- Connects two servo horns so that a robot's head can both turn and swing.
- Datum: the point where the two shaft axes cross at right angles. x points down along the neck axis, y ahead along the arm axis, z sideways.
- Neck horn: flat against x = +6.5, centred on y = 0, z = 0.
- Arm horn: flat against y = +21, centred on x = 0, z = 0.
- Both horns are 32 mm across and 2.5 mm thick. Each is held through two holes at z = ±12.8.
- Either servo can stall at 0.54 N m. The arm weighs 73 g, with its centre 47 mm ahead of the neck axis.
- Indoor use; quantity 10 a year.

Two horns at right angles need two flat, square faces, and planed 13 x 38 mm pine has them as bought. Only the ends are sawn, and no horn touches those.

The section is laid with its 38 mm fore and aft. From the arm horn's face at y = 21 it reaches back to y = -17, just past the neck horn's 16 mm radius. Crosscutting at 35 mm gives both horns 1.5 mm beyond their tips at each side. The arm horn is wider than the 13 mm edge, but the two arms that are screwed down lie along it.

Each pair of screws takes 540 / 25.6 = 21 N per screw at stall. The 12.7 mm screws bite 10.2 mm, so those in the face stop 2.8 mm short of the far side. The pilots are 11 mm deep; those from the edge end at y = 10, well clear of the pair at y = 0.

The model, in CadQuery:

```python
"""Neck block."""

import math
import cadquery as cq

THICK = 13
WIDE = 38
PILOT_D = 1.4
PILOT_DEPTH = 11
EDGE_ARMS = (12.8, (0, 180))
BLOCK_L = 35
NECK_REACH = 21

radius, angles = EDGE_ARMS
pilots = [(0, radius * math.cos(math.radians(a))) for a in angles]
back = NECK_REACH

block = (
    cq.Workplane("XY")
    .box(THICK, WIDE, BLOCK_L)
    .translate((0, back - WIDE / 2, 0))
    .faces(">X")
    .workplane(origin=(0, 0, 0))
    .pushPoints(pilots)
    .hole(PILOT_D, PILOT_DEPTH)
    .faces(">Y")
    .workplane(origin=(0, 0, 0))
    .pushPoints(pilots)
    .hole(PILOT_D, PILOT_DEPTH)
)

result = block
```
